Design the carriage for one jaw of a gripper that clamps tree trunks outdoors; 100 are needed a year. It slides 59 mm on a 12 mm bar, in two bushes 14 mm outside and 12 mm long, and is driven by a bronze nut, 20 × 24 mm, whose axis lies 23 mm behind the bar and 8.5 mm below it. The jaw's arm is 19.86 mm wide and 8 mm thick, with its top 8.5 mm below the bar's axis; it comes in from the front and ends 6 mm behind that axis. Two M4 screws come up through it 16.5 mm in front of the axis, 5 mm to each side of the arm's middle plane. The trunk's centre is 140 mm in front of the bar, and the jaw presses with 300 N. From the arm's middle plane, an end block stands 14 mm away when the jaw is open, and a rib 42 mm away on the other side when it is shut. The cover comes down to 9.5 mm above the bar's axis.

The jaw pushes 163 mm in front of the nut, so the bar must take 49 N·m. A tail 28 mm long carries the second bush out toward the rib and puts the bushes 43 mm apart: 300 × 163 / 43 = 1,140 N each, or 7.9 MPa. Within the 28 mm body alone they would be 15 mm apart and see 3,260 N, and friction would eat most of the drive's force.

The arm lies in a 20 mm slot with a closed end, so its sides carry the moment, and two M4 threads in the slot's roof hold it. The nut sits in a bore 24 mm deep against a 4 mm lip, and a set screw from above keeps it from turning. The part is milled from 6061, with the bores for bushes and nut made in one set-up, because bar and screw must run parallel. Tail and body end serve as the travel stops.

The part in CadQuery (millimetres):

```python
"""Far slider: the carriage of one jaw.

x runs back from the trunk, y from the rib toward the end block, and z up.
The bar's axis lies at x = 42 and z = 32.5, and the arm's middle plane at y = 0.
"""

import cadquery as cq

PITCH = {2.5: 0.45, 3: 0.5, 4: 0.7, 5: 0.8, 10: 1.5, 12: 1.75}  # ISO metric coarse
CORE_EXTRA = 2  # pitches of core hole beyond a blind thread
CORNER_R, SMALL_CORNER_R = 5.5, 3.5  # inside corners
BAR_BUSH = (12, 14, 12)
MAGNET_D = 5
MAGNET_L = 3
BOND_GAP = 0.1
GROOVE_X = 17
GROOVE_W = 17
RIB_HALF = 8
JAW_T, JAW_Z, JAW_Y, JAW_ARM_W = 8, 16, 74, 20
GRIP_SHUT = -24
JAW_SCREW_Y = 5
SLIDER_HALF, SLIDER_TOP, SLIDER_NECK_X, SLIDER_STEP_X, SLIDER_BACK, SLIDER_BOTTOM = 14, 41.5, 33, 52, 78, 12.4
SLIDER_TAIL = JAW_Y + GRIP_SHUT - RIB_HALF  # the tails meet the rib when the jaws are shut
BAR_X = 42
BAR_Z = 32.5
GRIP_SCREW_X = 65
GRIP_Z = 24
GRIP_SCREW_D = 12
GRIP_NUT_D = 20
GRIP_NUT_L = 24
OPEN_SENSOR_X, OPEN_SENSOR_Z = 73, 37  # in the other jaw's carriage a magnet sits here and works the open switch; this one's hole stays empty
JAW_SCREW_SPOTS = [(GROOVE_X + GROOVE_W / 2, y) for y in (JAW_SCREW_Y, -JAW_SCREW_Y)]
LEAD_IN = 0.3


def end_hole(x, z, d, depth):
    """A hole's room, from the slider's end face toward the rib."""
    return cq.Workplane("XZ", origin=(x, SLIDER_HALF, z)).circle(d / 2).extrude(depth)


plan = [(GROOVE_X, SLIDER_HALF), (GROOVE_X, -SLIDER_HALF), (SLIDER_NECK_X, -SLIDER_HALF), (SLIDER_NECK_X, -SLIDER_TAIL),
        (SLIDER_STEP_X, -SLIDER_TAIL), (SLIDER_STEP_X, -SLIDER_HALF), (SLIDER_BACK, -SLIDER_HALF), (SLIDER_BACK, SLIDER_HALF)]
body = (
    cq.Workplane("XY", origin=(0, 0, SLIDER_BOTTOM))
    .polyline(plan).close()
    .extrude(SLIDER_TOP - SLIDER_BOTTOM)
    .edges(cq.selectors.BoxSelector((SLIDER_NECK_X - 1, -SLIDER_HALF - 1, SLIDER_BOTTOM),
                                    (SLIDER_STEP_X + 1, -SLIDER_HALF + 1, SLIDER_TOP)))
    .fillet(CORNER_R)
)

# room for the jaw and its arm
below = (
    cq.Workplane("XY")
    .pushPoints([(0, 0), (SLIDER_STEP_X, -(SLIDER_HALF + SLIDER_TAIL))])
    .box(2 * SLIDER_STEP_X, 2 * SLIDER_TAIL, JAW_Z, centered=(True, True, False))
)
arm_pocket = (
    cq.Workplane("XY")
    .center(SLIDER_STEP_X / 2, 0)
    .rect(SLIDER_STEP_X, JAW_ARM_W)
    .extrude(JAW_Z + JAW_T)
    .edges("|Z").fillet(SMALL_CORNER_R)
)
body = body.cut(below).cut(arm_pocket)

# bar bush, grip screw and nut, with lead-ins at the end face
body = (
    body
    .cut(end_hole(BAR_X, BAR_Z, BAR_BUSH[1], SLIDER_HALF + SLIDER_TAIL))
    .cut(end_hole(GRIP_SCREW_X, GRIP_Z, GRIP_SCREW_D + 1, 2 * SLIDER_HALF))
    .cut(end_hole(GRIP_SCREW_X, GRIP_Z, GRIP_NUT_D, GRIP_NUT_L))
    .faces(">Y").edges("%CIRCLE").chamfer(LEAD_IN)
)

# magnet
body = body.cut(end_hole(OPEN_SENSOR_X, OPEN_SENSOR_Z, MAGNET_D + BOND_GAP, MAGNET_L))

# M4 threads for the jaw screws, with their core holes, and for the nut's set screw
jaw_screws = cq.Workplane("XY", origin=(0, 0, JAW_Z + JAW_T)).pushPoints(JAW_SCREW_SPOTS)
set_screw = (
    cq.Workplane("XY", origin=(GRIP_SCREW_X, SLIDER_HALF - GRIP_NUT_L / 2, SLIDER_TOP))
    .circle(4 / 2)
    .extrude(-(SLIDER_TOP - GRIP_Z - GRIP_NUT_D / 2 + 0.5))
)
body = (
    body
    .cut(jaw_screws.circle(4 / 2).extrude(10, combine=False))
    .cut(jaw_screws.circle((4 - PITCH[4]) / 2).extrude(10 + CORE_EXTRA * PITCH[4], combine=False))
    .cut(set_screw)
) if False else body

for d, depth in ((4, 10), (4 - PITCH[4], 10 + CORE_EXTRA * PITCH[4])):
    body = body.cut(
        cq.Workplane("XY", origin=(0, 0, JAW_Z + JAW_T))
        .pushPoints(JAW_SCREW_SPOTS)
        .circle(d / 2)
        .extrude(depth)
    )

result = body.cut(set_screw)
```
